In a fibre-optic plug the cable's aramid yarn takes every pull, and this part passes that pull into the plastic rear body. Distances are from the part's front end, which lies inside that body.

- The rear body is moulded round the first 3.4 mm and is 3.9 mm in diameter there. The part must neither pull out nor turn.
- A sleeve is crimped over yarn and part from 3.5 to 6.8 mm. Its hexagon closes to 2.5 mm across the inner flats.
- Behind 7.3 mm the sleeve narrows, so end before that.
- A buffered fibre, 0.9 mm in diameter, slides through the middle and mustn't be scratched or squeezed.
- Pull: 50 N along the axis. Sideways: 9.7 N at the rear end.
- Quantity: 800,000 a year.

The crimp must squeeze yarn without closing on the fibre, which calls for a metal tube. Free-cutting C360 brass is turned, knurled, drilled, grooved and parted in one set-up.

The post is 7 mm long and 2.5 in diameter, so the sleeve's flats just close on it. The 1.2 bore leaves 0.15 mm round the buffer. Five grooves, each 0.5 wide and 0.15 deep, are cut with one blade width. Two lie in the plastic and hold the pull; the land ahead of them is knurled against turning. Three lie under the crimp and take the yarn. A smooth front land could turn in the plastic, so a straight knurl runs over the front 1.3 mm: 16 V-cuts at 0.49 mm pitch, which the plastic fills. They are 0.12 deep, shallower than the grooves, and run out into the first one.

The thinnest section is at a groove, 2.2 over 1.2. It sees 50 / 2.67 = 19 MPa in a straight pull. Sideways, the rear groove in the plastic bends most: with the plastic's support left out, 9.7 N × 4.2 mm on 0.95 mm³ gives 43 MPa. Both are low for brass. The outer rear edge is chamfered 0.15 where the yarn runs on, and tumbling breaks the edges of the bore.

The part in CadQuery (millimetres):

```python
"""Crimp post. x runs back from the front of the plug's housing, so the part's front end lies at POST_X, not at 0."""

import cadquery as cq

POST_X, POST_L, POST_D, POST_BORE, POST_CHAMFER = 19.6, 7, 2.5, 1.2, 0.15
GROOVE_W, GROOVE_D, GROOVE_PITCH = 0.5, 2.2, 1
GROOVES = {"anchor": (20.9, 2), "yarn": (23.4, 3)}  # where each row starts, and its count
KNURL_CUTS, KNURL_DEPTH = 16, 0.12  # 0.49 pitch; shallower than the grooves

post = (
    cq.Workplane("YZ", origin=(POST_X, 0, 0))
    .circle(POST_D / 2)
    .circle(POST_BORE / 2)
    .extrude(POST_L)
    .faces(">X")
    .edges(cq.selectors.RadiusNthSelector(-1))
    .chamfer(POST_CHAMFER)
)

# two grooves hold the pull in the plastic, and the land before them is knurled against turning; three take the aramid yarn
grooves = (
    cq.Workplane("XY")
    .pushPoints([(x + i * GROOVE_PITCH, GROOVE_D / 2) for x, count in GROOVES.values() for i in range(count)])
    .rect(GROOVE_W, POST_D, centered=False)
    .revolve(360, (0, 0, 0), (1, 0, 0))
)

# straight knurl of 90 degree V-cuts, which run out into the first groove
knurl = (
    cq.Workplane("YZ", origin=(POST_X, 0, 0))
    .polarArray(POST_D / 2, 0, 360, KNURL_CUTS)
    .polygon(4, 2 * KNURL_DEPTH)
    .extrude(GROOVES["anchor"][0] + GROOVE_W / 2 - POST_X)
)

result = post.cut(grooves).cut(knurl)
```
